Each caster stem of a robotic mower turns in a plastic tower that opens into the dry electronics housing, and something has to shut that opening against the damp and grass dust that creep up the stem; 40,000 are needed a year. Measured from the tower's top on the stem's axis, the tower is 18.3 mm across and widens downward by 1° a side, a bush flange of 16 mm stands 2 mm above it, and the stem carries a 12 mm magnet from 10 to 13 mm with an 8 mm screw head up to 16.1 mm. The stem turns endlessly and can drop 8 mm, nothing may touch it, and a circuit board's edge lies 8.5 mm from the axis at a height of 11 mm.

The cap has to seal on a tapered moulding without a fastener, so I press it in EPDM and let it grip. Its skirt is 17.7 to 17.9 mm inside and reaches 6 mm down the tower. That is about 0.3 mm under size on the radius, a stretch of some 3.5 %, and a flared mouth starts it. An inner ledge lands on the tower's top and sets the height.

Above the flange the cap necks in to pass the board. Its outside is about 8.0 mm in radius there, which leaves 0.5 mm. Its inside is about 6.5 mm, which leaves the same round the magnet. The roof starts at 17 mm, 0.9 mm over the screw head. Neck and roof are 1.5 mm thick, stiff enough to stand off the turning magnet. The cap is round and has no undercut that rubber can't strip from, so a plain two-part mould closing at the mouth does.

CAD program (FreeCAD, mm):

```python
"""Dust cap. It grips the tower and shuts the stem's bore off from the inside of the electronics housing."""

import FreeCAD as App
import Part
from FreeCAD import Vector


def turned(profile, at=(0, 0, 0)):
    """An outline of (radius, z) revolved about the upright through at."""
    base = Vector(*at)
    points = [base + Vector(r, 0, z) for r, z in profile]
    face = Part.Face(Part.makePolygon(points + points[:1]))
    return face.revolve(base, Vector(0, 0, 1), 360)


cap = turned([(9.3, -6), (10.7, -6), (10.5, 1), (8.1, 6), (7.9, 18.5), (0, 18.5), (0, 17), (6.4, 17), (6.6, 5), (8.2, 2.3), (8.2, 0), (8.85, 0), (8.95, -5.3)])

result = cap
Part.show(result)
```
